- Lets a two-wheeled drive module rock 2° each way under its swivel, so that both wheels touch the floor.
- Datum: the pin's middle. It lies level, along the direction of travel, 103 mm above the floor.
- Swivel: two plain bushes of 16 mm bore, from 7.5 to 24.5 mm on each side of the middle.
- Module: two plates with reamed 16 mm holes, from 25 to 35 mm on each side.
- Motor cases stand 50 mm from the middle at both ends; they are fitted after the pin.
- Load: up to 1,140 N downward from the swivel, plus up to 790 N of traction or braking at the floor.
- Dry, indoors. Needed: 300 a year.

Traction, not weight, sets the load. At the floor, 790 N × 103 mm tries to pitch the module with 81 N m, which the plates take as 1,360 N each over 60 mm. Weight adds 570 N. Both act about 14 mm from the bushes' middles, so the pin bends by 27 N m and sees some 68 MPa. Plain C45 is enough.

The pin is straight, 15.96 mm thick, so it slides through plates and bushes from either end. A head would save one circlip but need a thicker bar. Two equal grooves, 35.6 mm from the middle, take standard circlips just outside the plates.

At 80 mm overall, it ends 10 mm short of the motors. Chamfered ends help it through four bores in a row. It is turned and grooved against the tailstock, parted off, faced and blackened.

CAD program (CadQuery, mm):

```python
"""Rocking pin, drawn upright: its middle is at the origin, and z runs along it, the direction of travel."""

import cadquery as cq

PLATE = 10
MODULE_WALL_Y = 25
ROCK_PIN_D = 16
CIRCLIP, CLIP_WIDTH = {10: (9.6, 1.8, 3.3), 15: (14.3, 2.2, 3.6), 16: (15.2, 2.2, 3.7)}, 1.1  # DIN 471: groove, back and lugs


def half_section(points):
    """A turned piece's half section through (diameter, z) points, in the XZ plane."""
    return cq.Workplane("XZ").polyline([(d / 2, z) for d, z in points]).close()


ROCK_GROOVE, CLIP_GROOVE = MODULE_WALL_Y + PLATE + 0.6, CIRCLIP[ROCK_PIN_D][0]

d, end = ROCK_PIN_D - 0.04, ROCK_GROOVE + 4.4
half = [(d, ROCK_GROOVE), (CLIP_GROOVE, ROCK_GROOVE), (CLIP_GROOVE, ROCK_GROOVE + CLIP_WIDTH), (d, ROCK_GROOVE + CLIP_WIDTH),
    (d, end - 0.8), (d - 1.6, end), (0, end)]
pin = half_section([(across, -z) for across, z in half[::-1]] + half).revolve(360, (0, 0, 0), (0, 1, 0))

result = pin
```
